At the end of each drone arm an upper housing carries the motor and, with a lower cover, encloses the speed controller. Datums are the rotor's axis and the arm tube's axis. The 30 mm carbon tube ends 45 mm inboard of the rotor. In its top, 64 mm inboard, it has a 3.1 mm hole for a key screw's tip, and it brings the controller two leads of 4.2 mm and one of 2.4 mm. The cover meets this part in the tube's plane; its screws are M3 at 23 mm inboard, ±20.3 mm, and 33.5 mm outboard, ±12 mm, and M3 screws 72 and 80 mm inboard, ±19.3 mm, draw both parts onto the tube. The motor has a 21.96 mm spigot 2 mm high, four M3 threads on a 14 mm radius, and leads 26 mm inboard. Its turning shaft end, 12 mm across, reaches 5.2 mm below the seat and must not touch the leads. The controller, 52 x 29 mm, is centred 5 mm inboard and rises 5 mm above the tube's axis. It is potted, and the cover drains the rain that comes in through the motor. Thrust is 118 N and torque 3 N m, in rain. 1,200 a year.

Motor, tube and controller all meet in this one part, so it is milled from a block of 6061: stiff, accurate at the motor's seat, and able to lead heat away.

The seat lies 15 mm above the tube's axis. Below it a bay of 63 x 33 mm leaves a 3.5 mm roof, through which four screws hold the motor. A 22 mm recess, 2.3 mm deep, centres the spigot. The turning shaft end has a closed cup of its own, 13 mm wide and 5.7 mm deep, so that no lead can reach it; 0.5 mm stays free beneath. The phase leads come down through a separate 10 mm hole.

The neck grips the tube over 45 mm. It stops 0.4 mm short of the parting plane, so the clamp screws close on the tube and not on the cover. A key screw 64 mm inboard keeps the motor upright. The grooves round the neck leave 2.3 mm of wall over the tube.

The part in CadQuery (millimetres):

```python
"""Pod housing."""

import math
import cadquery as cq

PITCH = {2.5: 0.45, 3: 0.5, 4: 0.7}
CLEAR_M3 = 3.2
SPOT_D = 6
LEAD_IN, SMALL_LEAD_IN = 0.5, 0.3
TUBE_D = 30
TUBE_BORE = TUBE_D + 0.05
BLEND_R = 6.2
POD_END, NECK_END, POD_NOSE, POD_TOP, POD_CHAMFER, POD_TUBE_STOP = -90, -37, 40, 15, 6, -45
NECK_R, EAR_Y, EAR_H, EAR_X, EAR_SEAT_Y, POD_GAP = 19.5, 23.5, 7, (-86, -66), 16.2, 0.4
POD_FLANKS = [(NECK_END, NECK_R), (-28, 25), (5, 25), (POD_NOSE, 18.5)]
POD_CLAMP_SCREWS = [(x, y) for x in (-80, -72) for y in (-19.3, 19.3)]
POD_KEY_X, POD_KEY_SEAT = -64, 19  # the key screw on the neck's crest
REGISTER_DEPTH, CUP_D, CUP_FLOOR, CUP_BOSS_D, CUP_FOOT = 2.3, 13, 9.3, 16, 8.2  # a closed cup keeps the shaft's turning end from the leads
COVER_SCREWS = [(x, y * s) for x, y in ((-23, 20.3), (33.5, 12)) for s in (-1, 1)]
BAY = (63, 33, 4.2)
BAY_X = -3
BAY_ROOF = 11.5
WAY_W = 17
WAY_H = 6
COVER_THREAD = 6
RIB_ROOT_R, RIB_GAP, RIB_PITCH, RIB_FIRST, RIBS_ROUND, RIBS, RIB_SAW_D = 17.3, 2.5, 4.5, -41.5, 5, 11, 25
RIB_ANGLES = (-25, 46, 58)  # where the grooves start on the neck and over the ears, and end at the crest
SPIGOT_D = 22
MOTOR_SCREW_R = 14
VENT_R = 26
VENT_D = 10
X = cq.Vector(1, 0, 0)
Z = cq.Vector(0, 0, 1)


def polar(r, angle):
    return r * math.cos(math.radians(angle)), r * math.sin(math.radians(angle))


def hole(at, along, d, depth, lead_in=0.0):
    """A hole from a point along a direction, its mouth chamfered by lead_in."""
    tool = cq.Workplane(cq.Plane(origin=at, normal=along)).circle(d / 2).extrude(depth)
    if lead_in:
        mouth = cq.Solid.makeCone(d / 2 + lead_in, d / 2 - 0.3, lead_in + 0.3, cq.Vector(*at), along)
        tool = tool.union(cq.Workplane(obj=mouth))
    return tool


def tapped(at, along, d, depth):
    """A blind thread, with its tap drill three pitches deeper."""
    return hole(at, along, d, depth).union(hole(at, along, d - PITCH[d], depth + 3 * PITCH[d]))


def block(xs, ys, zs):
    """A block between two values on each axis."""
    size = [abs(b - a) for a, b in (xs, ys, zs)]
    return cq.Workplane("XY", origin=(min(xs), min(ys), min(zs))).box(*size, centered=False)


def rounded_block(at, length, width, height, r):
    """A block that stands on a point, with rounded upright edges."""
    return (
        cq.Workplane("XY", origin=at)
        .box(length, width, height, centered=(True, True, False))
        .edges("|Z")
        .fillet(r)
    )


def span(size, middle=0.0):
    return middle - size / 2, middle + size / 2


def pod_plan(height):
    """The outline from above: clamp ears, neck and the body under the motor."""
    roots = [(EAR_X[0] - 4, NECK_R), (EAR_X[1] + 4, NECK_R), POD_FLANKS[0]]
    side = [(POD_END, NECK_R), (EAR_X[0], EAR_Y), (EAR_X[1], EAR_Y), roots[1], *POD_FLANKS]
    root_xs = [x for x, _ in roots[1:]]
    corner_xs = [*EAR_X, POD_FLANKS[1][0], POD_FLANKS[3][0]]
    return (
        cq.Workplane("XY")
        .polyline([(x, -y) for x, y in side] + side[::-1])
        .close()
        .extrude(height)
        .edges("|Z")
        .filter(lambda e: any(abs(e.Center().x - x) < 0.01 for x in root_xs))
        .fillet(BLEND_R)
        .edges("|Z")
        .filter(lambda e: any(abs(e.Center().x - x) < 0.01 for x in corner_xs))
        .fillet(3)
    )


def rib_groove(x, start, end):
    """A groove on both sides of the neck, where the saw runs from one angle to another."""
    saw_r = RIB_SAW_D / 2
    inner, middle, outer = RIB_ROOT_R, RIB_ROOT_R + saw_r, RIB_ROOT_R + RIB_SAW_D
    halfway = (start + end) / 2
    (y0, z0), (dy0, dz0) = polar(middle, start), polar(saw_r, start - 90)
    (y1, z1), (dy1, dz1) = polar(middle, end), polar(saw_r, end + 90)
    return (
        cq.Workplane("YZ", origin=(x - RIB_GAP / 2, 0, 0))
        .moveTo(*polar(inner, start))
        .threePointArc(polar(inner, halfway), polar(inner, end))
        .threePointArc((y1 + dy1, z1 + dz1), polar(outer, end))
        .threePointArc(polar(outer, halfway), polar(outer, start))
        .threePointArc((y0 + dy0, z0 + dz0), polar(inner, start))
        .close()
        .extrude(RIB_GAP)
        .mirror("XZ", union=True)
    )


MOTOR_SCREWS = [polar(MOTOR_SCREW_R, 45 + 90 * k) for k in range(4)]
POD_RIM = POD_FLANKS[1:] + [(x, -y) for x, y in POD_FLANKS[:0:-1]]

neck = (
    cq.Workplane("YZ", origin=(POD_END, 0, 0))
    .circle(NECK_R)
    .extrude(NECK_END - POD_END)
    .union(block((POD_END, NECK_END), span(2 * EAR_Y + 2), span(2 * EAR_H)))
    .edges("|X")
    .filter(lambda e: abs(e.Center().y) < NECK_R)
    .fillet(BLEND_R)
)
housing = neck.union(
    block((NECK_END, POD_NOSE), span(2 * POD_FLANKS[1][1]), span(2 * POD_TOP))
).intersect(pod_plan(2 * NECK_R))

low, ear, crest = RIB_ANGLES
for k in range(RIBS):
    housing = housing.cut(rib_groove(RIB_FIRST - k * RIB_PITCH, low if k < RIBS_ROUND else ear, crest))

housing = (
    housing
    .cut(block((POD_END, NECK_END), span(3 * EAR_Y), span(2 * POD_GAP)))  # the gap that the clamp screws draw on
    .cut(hole((POD_END, 0, 0), X, TUBE_BORE, POD_TUBE_STOP - POD_END, LEAD_IN))
    # the controller's bay, and the way in for its leads
    .cut(rounded_block((BAY_X, 0, 0), BAY[0], BAY[1], BAY_ROOF, BAY[2]))
    .cut(block((POD_TUBE_STOP, 0), span(WAY_W), span(2 * WAY_H)))
)

for a, b in zip(POD_RIM, POD_RIM[1:]):  # the facets of flanks and nose
    along = cq.Vector(*b) - cq.Vector(*a)
    out = Z.cross(along).normalized()
    facet = cq.Plane(origin=(*a, POD_TOP - POD_CHAMFER), xDir=along, normal=out + Z)
    housing = housing.cut(cq.Workplane(facet).rect(400, 400).extrude(50))

for s in (-1, 1):  # seats for the clamp screws
    housing = housing.cut(rounded_block((NECK_END - 40, s * (EAR_SEAT_Y + 10), EAR_H), 80, 20, NECK_R, 4.2))

housing = (
    housing
    .union(cq.Workplane("XY", origin=(0, 0, CUP_FOOT)).circle(CUP_BOSS_D / 2).extrude(BAY_ROOF - CUP_FOOT))
    .cut(hole((0, 0, POD_TOP), -Z, SPIGOT_D, REGISTER_DEPTH, SMALL_LEAD_IN))
    .cut(hole((0, 0, POD_TOP), -Z, CUP_D, POD_TOP - CUP_FLOOR))
    .cut(hole((POD_KEY_X, 0, POD_KEY_SEAT), Z, SPOT_D, NECK_R))
    .cut(hole((POD_KEY_X, 0, 0), Z, 3, NECK_R))
    .cut(hole((-VENT_R, 0, POD_TOP), -Z, VENT_D, POD_TOP))  # phase leads
    .cut(cq.Workplane("XY").pushPoints(MOTOR_SCREWS + POD_CLAMP_SCREWS).circle(CLEAR_M3 / 2).extrude(POD_TOP))
)
for x, y in COVER_SCREWS:
    housing = housing.cut(tapped((x, y, 0), Z, 3, COVER_THREAD))

result = housing
```
